Two circuit boards and a small cased computer are screwed to the metal chest plates of a walking robot. Something must hold them off the plates at every screw.

- Plates: 4 mm thick, with M3 threads right through. Screws may not come out on the far side, and need at least 3 mm of thread.
- Boards: 1.6 mm thick, held by M3 × 10 screws whose holes are 4.5 mm from the edges. Solder ends stand up to 3 mm below them.
- Computer: 3 mm flanges, held by M3 × 12 screws.
- Conditions: vibration and shocks from walking and falls.
- One part for all positions, sixty a year.

The screws set the height. On the boards, 10 − 1.6 mm is left for spacer and thread, so 3 to 4 mm of thread allows a spacer of 4.4 to 5.4 mm. On the computer, 12 − 3 mm allows 5 to 6 mm. A height of 5 mm suits both: 3.4 mm of thread for the boards and 4 mm for the computer. It also leaves 2 mm below the solder ends.

The spacer is a plain sleeve, 6 mm outside, with a 3.4 mm hole that an M3 screw passes freely. At 4.5 mm from the board's edge it stays 1.5 mm inside. I make it of 6061-T6, because a metal sleeve doesn't creep under the screw and let it work loose. It is turned from bar, drilled and parted off in one go.

CAD program (CadQuery, mm):

```python
"""Board spacer."""

import cadquery as cq

CLEAR = {2: 2.4, 2.2: 2.6, 2.9: 3.4, 3: 3.4, 4: 4.5, 4.8: 5.4, 5: 5.5}  # ISO 273
SPACER = 5

result = cq.Workplane("XY").circle(3).circle(CLEAR[3] / 2).extrude(SPACER)
```
